Dirty air leaves a floating brush housing and enters a removable dust bin. We need the flexible joint between them.

Datum: the centre of the bin's inlet, on the bin's front face, which leans forward 0.7°. The inlet is 56 × 21.8 mm. From 2.3 to 4.3 mm ahead of the bin stands a fixed plate with an opening of 58.2 × 24 mm. The brush housing's spigot ends 7.4 mm ahead of the bin. It is 64.4 × 22 mm outside, centred 2.1 mm lower, with a bead 1.5 mm long and 0.6 mm high at its end and 3 mm of clear length behind that.

The spigot swings up by 9 mm and down by 2 mm as the brush follows the floor, and must hardly feel the joint. The bin slides straight back and returns daily. Suction inside is up to 4,000 Pa; the air carries grit. 50,000 a year.

The spigot moves 11 mm in all but sits only 3 mm from the plate, so a straight sleeve would be far too stiff. I use a wide, shallow bellows instead: 78 × 36.5 mm outside with a 0.6 mm wall and rounded edges, so that the fold rolls. There are 7.2 mm of room above the collar. In the last part of the lift the collar pushes the soft top wall outward.

Silicone stays soft at this thickness and can be stripped off its core, undercuts included.

A collar 1.35 mm thick is stretched over the spigot and held by the bead. At the rear, a neck passes through the plate and is trapped by a flange behind it, so the plate takes the bin's push and the brush doesn't. From there a thin lip flares out at 40° to the bin. It follows the bin's lean and stands 0.3 mm further out than the wall, so it seals with hardly any force on the drawer.

CAD program (FreeCAD, mm):

```python
"""Inlet gasket. Bellows: a collar behind the outlet's bead, a fold that rolls as the roller rides up, a neck in the inlet plate and a lip against the bin.

The origin lies on the floor between the robot's wheels, with x toward the bin and z up; the centre of the bin's inlet, on its front face, is at (15.4, 20, 33.1).
"""

import math
import FreeCAD as App
import Part
from FreeCAD import Vector

DRAFT = 0.7


def lean(height, draft=DRAFT):
    return abs(height) * math.tan(math.radians(draft))


WALL = 2
FLOOR = 14
ROLLER = (-20, 20)
OUTLET_Y, OUTLET_Z, OUTLET_X, OUTLET_BEAD = (-10, 50), (22.2, 40), 8, (1.5, 0.6)
INLET, INLET_PLATE, INLET_PLATE_X = (-8, 48, 22.2, 44), (-25, 65, FLOOR, 50), (11.1, 13.1)  # y from, y to, z from, z to
BELLOWS, BELLOWS_X, BELLOWS_T = (-19, 59, 14.5, 51), 3.8, 0.6
BIN_X = 15
BIN_TOP = 65
BIN_WALL = 1.8
FRONT = App.Placement(Vector(0, 0, 0), App.Rotation(Vector(1, 1, 1), 120))  # sketch x, y = y, z; heights along +x


def rect(x0, x1, y0, y1, r=0):
    if not r:
        return Part.makePolygon([Vector(x0, y0, 0), Vector(x1, y0, 0), Vector(x1, y1, 0), Vector(x0, y1, 0), Vector(x0, y0, 0)])
    up = Vector(0, 0, 1)
    return Part.Wire([
        Part.makeLine(Vector(x0 + r, y0, 0), Vector(x1 - r, y0, 0)),
        Part.makeCircle(r, Vector(x1 - r, y0 + r, 0), up, 270, 360),
        Part.makeLine(Vector(x1, y0 + r, 0), Vector(x1, y1 - r, 0)),
        Part.makeCircle(r, Vector(x1 - r, y1 - r, 0), up, 0, 90),
        Part.makeLine(Vector(x1 - r, y1, 0), Vector(x0 + r, y1, 0)),
        Part.makeCircle(r, Vector(x0 + r, y1 - r, 0), up, 90, 180),
        Part.makeLine(Vector(x0, y1 - r, 0), Vector(x0, y0 + r, 0)),
        Part.makeCircle(r, Vector(x0 + r, y0 + r, 0), up, 180, 270),
    ])


def framed(opening, grow, r=0):
    x0, x1, y0, y1 = opening
    return rect(x0 - grow, x1 + grow, y0 - grow, y1 + grow, r)


def pad(opening, grow, r, z0, z1, draft=DRAFT, on=FRONT):
    """A rounded frame that has its full size at height z0 and narrows by the draft toward z1."""
    inset = lean(z1 - z0, draft)
    start = framed(opening, grow, r)
    start.translate(Vector(0, 0, z0))
    end = framed(opening, grow - inset, r - inset)
    end.translate(Vector(0, 0, z1))
    return Part.makeLoft([start, end], True, True).transformed(on.toMatrix())


def slab(wire, z0, z1, on=FRONT):
    """A straight extrusion, for sheet, thin walls and bought parts."""
    face = Part.Face(wire)
    face.translate(Vector(0, 0, z0))
    return face.extrude(Vector(0, 0, z1 - z0)).transformed(on.toMatrix())


SPIGOT = (OUTLET_Y[0] - 2.2, OUTLET_Y[1] + 2.2, ROLLER[1], OUTLET_Z[1] + WALL)  # outside of the outlet
INLET_WALL = App.Placement(
    Vector(BIN_X + BIN_WALL + lean(BIN_TOP), 0, 0),
    App.Rotation(Vector(0, 1, 0), Vector(-lean(1), 0, 1), Vector(1, 0, lean(1)), "ZXY"),
)  # inside of the bin's front wall; sketch x, y = y, z

x0, (x1, x2), t, tip = BELLOWS_X, INLET_PLATE_X, BELLOWS_T, BIN_X + 0.8
middle = (x0 + x1) / 2

p = slab(rect(*BELLOWS, 8), x0, x1)
p = p.makeFillet(3, [e for e in p.Edges if abs(e.CenterOfMass.x - middle) > 1])
room = slab(framed(BELLOWS, -t, 8 - t), x0 + t, x1 - t)
room = room.makeFillet(3 - t, [e for e in room.Edges if abs(e.CenterOfMass.x - middle) > 1])
p = p.cut(room)
p = p.fuse(slab(framed(SPIGOT, 1.2, 1.2), x0, OUTLET_X - OUTLET_BEAD[0])).removeSplitter()
p = p.cut(slab(framed(SPIGOT, -0.15), x0, OUTLET_X))
p = p.fuse(slab(framed(INLET, 1.2, 3.2), x1, x2)).removeSplitter()
p = p.fuse(slab(framed(INLET, 2.4, 4.4), x2, x2 + 0.8)).removeSplitter()
p = p.fuse(pad(INLET, 3.6, 5.6, tip, x2 + 0.8, 40)).removeSplitter()
p = p.cut(pad(INLET, 2.7, 4.7, tip, x2 + 0.8, 40))
p = p.cut(slab(rect(*INLET, 2), x1 - t, tip))
p = p.cut(slab(rect(*INLET_PLATE), 0.28 - BIN_WALL, 0, INLET_WALL))  # the lip follows the bin's wall, further than it sits

result = p.removeSplitter()
Part.show(result)
```
